The tower of a glazing robot is two upright plates, 8 mm thick with inner faces 124 mm apart, and a slide runs up between them. This part joins their tops. Measured forward from the tower's tilt pin, the plates' top edges run from 43 to 95 mm.

When a 200 kg pane is swung to one side, about 0.8 kNm tries to push one plate forward and the other back, and to spread them. The slide must pass freely: its head is 82 mm wide and reaches from 56 to 116 mm ahead of the pin, and at the bottom of its stroke it lies level with this part. A 12 mm crosswise rib, from 43 to 55 mm, stands underneath. The machine works outdoors; 80 a year.

The two side plates must not move fore and aft against each other, so the joint has to be stiff in its own plane. A flat plate does that best. I cut it by laser from 8 mm S355, the thickness of the plates that it joins.

The slide takes the room in front, so the plate is a wide U that opens forward. Its inner edge is at 53 mm, 3 mm behind the slide's head. At 55 mm, flush with a 12 mm rib, it would be only 1 mm behind, and that is too little. The slide's shoes have 0.5 mm of play fore and aft over a length of 184 mm, and at the bottom of the stroke this plate's top face lies 615 mm above their middle. When the tower lies back for overhead work, the slide can therefore lean back by 0.5 x 615 / 184 = 1.7 mm here, and it would rub on such an edge. At 53 mm, 1.3 mm is left. The slide would rub on the 12 mm rib too, so I ask the rib's designer to make it 10 mm thick, from 43 to 53 mm. Two prongs, 8 mm wide, run forward along the side plates' top edges to 95 mm and give the welds length.

The depth has to come from behind. The plate reaches 22 mm past the tilt pin's line, which makes it 75 mm deep in the middle. Towards the rear it tapers from 140 to 90 mm wide. The four outer corners there are rounded to 15 mm. The rib lies along the inner edge and stiffens it against bending up or down.

The model, in CadQuery:

```python
"""Tower cap. x runs to the rear from the tilt pin's line, so places ahead of the pin are negative; z = 0 is the underside, on the side plates' top edges."""

import cadquery as cq

TOWER_W = 140
TOWER_T = 8
TOWER_REAR = -43
TOWER_IN = TOWER_W / 2 - TOWER_T
CAP_RIB_T = 10  # the inner edge is flush with the rib's front face, 3 behind the slide's head, which can lean back 1.7
CAP_FRONT = -95
CAP_REAR = 22
CAP_TIP_W = 90

half = [(TOWER_REAR - CAP_RIB_T, TOWER_IN), (CAP_FRONT, TOWER_IN), (CAP_FRONT, TOWER_W / 2), (TOWER_REAR + 10, TOWER_W / 2), (CAP_REAR, CAP_TIP_W / 2)]

cap = (
    cq.Workplane("XY")
    .polyline([(x, -y) for x, y in half] + half[::-1])
    .close()
    .extrude(TOWER_T)
    .edges("|Z")
    .filter(lambda e: e.Center().x > TOWER_REAR)
    .fillet(15)
)

result = cap
```
